- Hides sixteen countersunk screws round the elbow end of a robot's upper arm and keeps dirt out of their heads. The arm has its own seal behind them.
- Seat: Ø88, 13 mm wide, measured from the tube's end. The heads lie 5.5 mm from that end. On one side the tube rises to Ø90, on the other stands the joint's neck, Ø89.5.
- May stand out from the Ø90 surface by 0.5 mm at most.
- Goes on after the screws, over the open elbow joint, which is about 425 mm round there.
- For service it is rolled back along the Ø90 tube by hand, then returned.
- Hose water and cleaning agents, daily.
- 300 a year.

To get over the joint the band has to grow from 275 to about 425 mm round, by more than half, and then come back. That calls for a seamless rubber ring; a glued strip would open at its joint. EPDM stretches that far and stands water and cleaning agents. Compression moulding needs only a simple tool for 300 a year.

I mould it 13 mm wide, Ø87.4 inside and Ø90 outside. The bore is 0.6 mm smaller than the seat, so it lies snug. That grip is light, and what keeps the band from wandering is the tube's step on one side and the neck on the other.

The wall is 1.3 mm in a step 1 mm deep, so once stretched it stands about 0.3 mm proud, within the limit.

The model, in build123d:

```python
"""Upper arm band."""

from collections import namedtuple
from types import SimpleNamespace
from build123d import *

UPPER_ARM = 292
PINCH = 0.3  # left open beside an inner ring, so that the screws clamp it even when it is 0.075 narrow and both depths are 0.05 off
TAP_DRILL = {2: 1.6, 2.5: 2.05, 3: 2.5, 4: 3.3, 5: 4.2, 6: 5}
DOWEL_D = 3
DOWEL_L = 8
Screws = namedtuple("Screws", "m length pcd count first")  # a circle of screws; first: the angle of the first
NECK_STEP = 0.5
SEAL_H = 2
CUP_Z = 19.5
COVER_PILOT = 4
COVER_T = 7
SPLINE_GRIP = 11.3
CLIP_LAND = 1.1
CLIP_GROOVE = 0.7
CAM_PILOT = 3
SEAL_COLLAR = 7
FRONT_W = 7
COLLAR = 1.7
REAR_LIP = 1
WASHER_GAP = 0.5
WINDING_GAP = 1
BRAKE_RECESS = 1
BRAKE_T = 13
ENCODER_GAP, MOTOR_RING_T, HEAD_T, OUTPUT_RING_T, FOOT_OF_HEAD = 0.5, 2.5, 4, 2, 4.8
RIM_LAND = 1.2
PILLARS = Screws(2.5, 26, 55, 3, 60)


class Size(SimpleNamespace):
    """One joint size, with the heights of its stack worked out from the output to the cap."""

    def __init__(s, **sizes):
        super().__init__(**sizes)
        s.rim_z, s.gasket = s.length - s.cap_h, s.d - 2 * RIM_LAND
        s.neck_d, s.seal = s.d - NECK_STEP, s.spigot + 2 * SEAL_H
        s.neck = Pos(s.neck_len, 0, s.neck_z) * Rot(0, 90, 0)
        s.access = s.flange_screws._replace(first=s.access_angle)
        s.clamp_z = CUP_Z + s.boss_t
        s.cover_z = s.ring_z + s.ring_w
        s.can_z = s.cover_z + COVER_T
        s.ring_seat = s.ring_z + SPLINE_GRIP
        s.recess_z = s.cover_z + COVER_PILOT + PINCH
        s.front_z = s.recess_z + CLIP_LAND + CLIP_GROOVE
        s.shaft_z = s.front_z - CAM_PILOT
        s.cam_z = s.ring_z - 0.5
        s.track_z = s.cam_z - SEAL_COLLAR
        s.rotor_z = s.front_z + FRONT_W + COLLAR
        s.winding_z = s.rotor_z + s.stack + s.end_turn
        s.floor_z = s.winding_z + WINDING_GAP
        s.brake_z = s.floor_z + s.floor
        s.rear_z = s.brake_z - REAR_LIP - WASHER_GAP - s.rear[2]
        s.can_top = s.brake_z + BRAKE_RECESS
        s.encoder_z = s.brake_z + BRAKE_T + ENCODER_GAP
        s.shaft_top = s.encoder_z + MOTOR_RING_T
        s.head_z, s.head = s.shaft_top + ENCODER_GAP, s.brake_screws.pcd + FOOT_OF_HEAD
        s.tube_top = s.head_z + HEAD_T + ENCODER_GAP + OUTPUT_RING_T
        s.board_z = s.can_top + PILLARS.length


LARGE = Size(
    name="Large", d=90, length=136, cap_h=22, cap_flat=77, cap_bevel=3.5, neck_z=58, neck_len=58, cap_screws=Screws(3, 25, 82, 4, 20),
    spigot=83, neck_hole=54, flange_screws=Screws(3, 14, 76, 12, 10), link_screws=Screws(4, 20, 64, 8, 22.5), access_d=6.5, access_angle=5,
    mouth=84.5, gear_seat=72, rim=75, mouth_screws=Screws(3, 16, 78, 12, 15.5), bearing_screws=Screws(2.5, 8, 78, 3, 25), mouth_dowel=55,
    main=(40, 65), hub_screws=Screws(4, 20, 33, 8, 0), hub_pins=Screws(DOWEL_D, DOWEL_L, 34, 2, 22.5),
    gear=20, ratio=120, boss=32, boss_bore=16, boss_t=3, clamp=34, cup=51, ring=70, ring_pilot=54, ring_z=41, ring_w=7.5,  # cup set size 20
    cup_screws=Screws(5, 14, 24, 8, 22.5), ring_screws=Screws(3, 20, 62, 12, 0), cam_screws=Screws(2.5, 16, 19.5, 4, 45),
    stator=60, stator_bore=38, stack=22, end_turn=4, winding_bore=44, rotor_seat=24, lead_r=26.5,
    shaft_bore=14, front=(25, 37, 7), rear=(20, 32, 7), square=18, journal=17,
    tube=13, tube_bore=11, tube_seal=26, tail=(12, 18, HEAD_T), bunch=3.2, grip=4, pairs=2,
    can=70, floor=6.5, can_screws=Screws(3, 45, 65, 4, 45), brake=50, brake_screws=Screws(2.5, 25, 44, 3, 60),
    rated=64, peak=113, speed=150)  # the gear's limits for mean and repeated peak torque; the motor gives 0.95 x 120 x 0.7 = 80
Link = namedtuple("Link", "name size d bore length radial_count")
UPPER = Link("Upper arm", LARGE, 90, 82, UPPER_ARM - 2 * LARGE.neck_len, 16)
BAND_W, BAND_T = 13, 1
BAND_STRETCH = 0.6  # a band is moulded that much smaller than its seat


def outline(corners):
    """The (radius, z) points of a turned section from its corners (diameter, z, chamfer)."""
    points, out = [Vector(c[0] / 2, c[1]) for c in corners], []
    for k, corner in enumerate(corners):
        here, sides = points[k], (points[k - 1], points[(k + 1) % len(points)])
        out += [here + (side - here).normalized() * corner[2] for side in sides] if corner[2:] else [here]
    return [(p.X, p.Y) for p in out]


def section(corners, plane=Plane.XZ):
    with BuildSketch(plane) as sketch:
        Polygon(*outline(corners), align=None)
    return sketch.sketch


def ring(bore, outside, z0, z1, edge=None):
    """The corners of a plain ring."""
    return [(d, z, edge) if edge else (d, z) for d, z in ((bore, z0), (outside, z0), (outside, z1), (bore, z1))]


def drill(groups, face=Location()):
    """Cuts groups of holes into the piece that is being built."""
    for h in groups:
        steps = [(h.d, h.depth)]
        if h.extra:
            steps.append((TAP_DRILL[h.d], h.extra) if h.kind == "tap" else h.extra)
        with Locations(*[face * Pos(x, y, h.z) * Rot(90 - 90 * h.up, 0, 0) for x, y in h.places]):
            for d, depth in steps:
                Cylinder(d / 2, depth, align=(Align.CENTER, Align.CENTER, Align.MAX), mode=Mode.SUBTRACT)
            if h.mouth:
                Cone(0, h.d / 2 + h.mouth, h.d / 2 + h.mouth, align=(Align.CENTER, Align.CENTER, Align.MAX), mode=Mode.SUBTRACT)


link = UPPER
corners = ring(link.d - 2 * BAND_T - BAND_STRETCH, link.d, 0, BAND_W)
holes = ()

with BuildPart() as piece:
    revolve(section(corners), Axis.Z)
    drill(holes)

result = piece.part
```
